- Lifts one end of a rail that presses filter gaskets against a deck, and holds it there without a catch.
- Datum: the axis of the hand lever, a level 10 mm rod with a 3 mm cross hole for a pin 14 mm long. With the lever shut, the hole rises 4° from level toward the filters.
- The rail's flat underside must lie 8 mm above the axis when open and about 20 mm when shut.
- The lever turns 114°, and is stopped by the deck when shut. Shut, the cam must stand 4° past upright on the outboard side; it opens inboard.
- Room: the rail's upright leg is 16 mm outboard, the filters 27 mm inboard. A fixed bracket stands 7 mm along the rod from the cam's middle.
- Load: 230 N down from the rail, at any angle.
- Oil mist wets it. The rail slides over it at each filter change.
- 1,200 a year.

Lift, and staying shut, both come from one simple outline: two 8 mm radii, 12 mm apart, joined by flats. The hub's radius carries the open rail at 8 mm. The nose raises it by 12 × cos 4° = 12 mm. Shut, the nose is 12 × sin 4° = 0.8 mm past centre, so the rail's load pushes the cam further shut and not open.

I saw it from S235 flat bar, mill the ends round, drill it and zinc plate it. It is 12 mm wide, which leaves 1 mm to the bracket.

The bore is 10.1 mm, a close fit on the rod. A 3 mm hole goes right through hub and flats, so the pin can be punched out again. The flats are 16 mm apart and the pin is 14 mm long. It sits 1 mm below each flat, and the rail slides over without catching.

At worst the pin takes 230 × 12 / 10 = 276 N at each side of the rod, which is little for a 3 mm spring pin.

The part in build123d (millimetres):

```python
"""Clamp cam. Shut, its nose stands past centre; open, the rail lies on its hub. The pin's hole goes through.

The level rod's axis is Z here; the nose points to +X, which is 4 degrees off upright when shut.
"""

from build123d import *

CAM_R = 8
CAM_W = 12
THROW = 12
CAM_PIN = 3
CAM_PIN_L = 14
ROD_D = 10
PIN_SEAT = Pos(0, CAM_PIN_L / 2) * Rot(X=90)  # a cam's pin, across its flats

with BuildPart() as p:
    with BuildSketch(), Locations((THROW / 2, 0)):
        SlotCenterToCenter(THROW, 2 * CAM_R)
    extrude(amount=CAM_W / 2, both=True)
    Hole(ROD_D / 2 + 0.05)
    with Locations(PIN_SEAT):
        Hole(CAM_PIN / 2)

result = p.part
```
